- Keeps water out of a battery bay on the underside of an outdoor machine that is hosed down (IPX6).
- Bay opening: 74 x 100 mm with 4 mm corner radii, in a flat plastic face.
- A screwed hatch closes it. Its lands hold the two faces 2.1 mm apart, whatever the screws' torque.
- Two rims on the hatch leave a track for the seal, from the opening's edge to 5.8 mm outside it.
- The hatch has only six screws and is plastic, so the seal must not bow it.
- Opened now and then to change the battery.
- Yearly need: 100,000.

A thin plastic hatch on six screws can't press a solid rubber ring evenly, so I use soft closed-cell foam, which seals at low pressure and takes up small unevenness.

The gap is fixed at 2.1 mm. A 3 mm sheet is then squeezed by 30%, enough to close the surface without crushing the cells.

The ring is 5 mm wide and lies between 0.5 and 5.5 mm outside the opening. That leaves 0.5 mm to the inner rim and 0.3 mm to the outer one, so it drops into the track without stretching and has a little room to spread. The corners follow the bay, with radii of 4.5 mm inside and 9.5 outside, which keeps the width constant all round.

A flat ring of one thickness is cut from sheet with a steel-rule die. There is no joint that could leak.

The part in CadQuery (millimetres):

```python
"""Hatch seal."""

import cadquery as cq

BAY = (43, 117, 50, 4)  # x from, x to, half width, corner radius
HATCH_SEAL = (0.5, 5.5, 3)  # inner grow, outer grow, thickness


def slab(height, grow):
    """The bay's rounded outline, moved outward by grow and extruded from z = 0."""
    x0, x1, half, radius = BAY
    return (
        cq.Workplane("XY")
        .center((x0 + x1) / 2, 0)
        .rect(x1 - x0 + 2 * grow, 2 * (half + grow))
        .extrude(height)
        .edges("|Z")
        .fillet(radius + grow)
    )


seal = slab(HATCH_SEAL[2], HATCH_SEAL[1]).cut(slab(HATCH_SEAL[2], HATCH_SEAL[0]))

result = seal
```
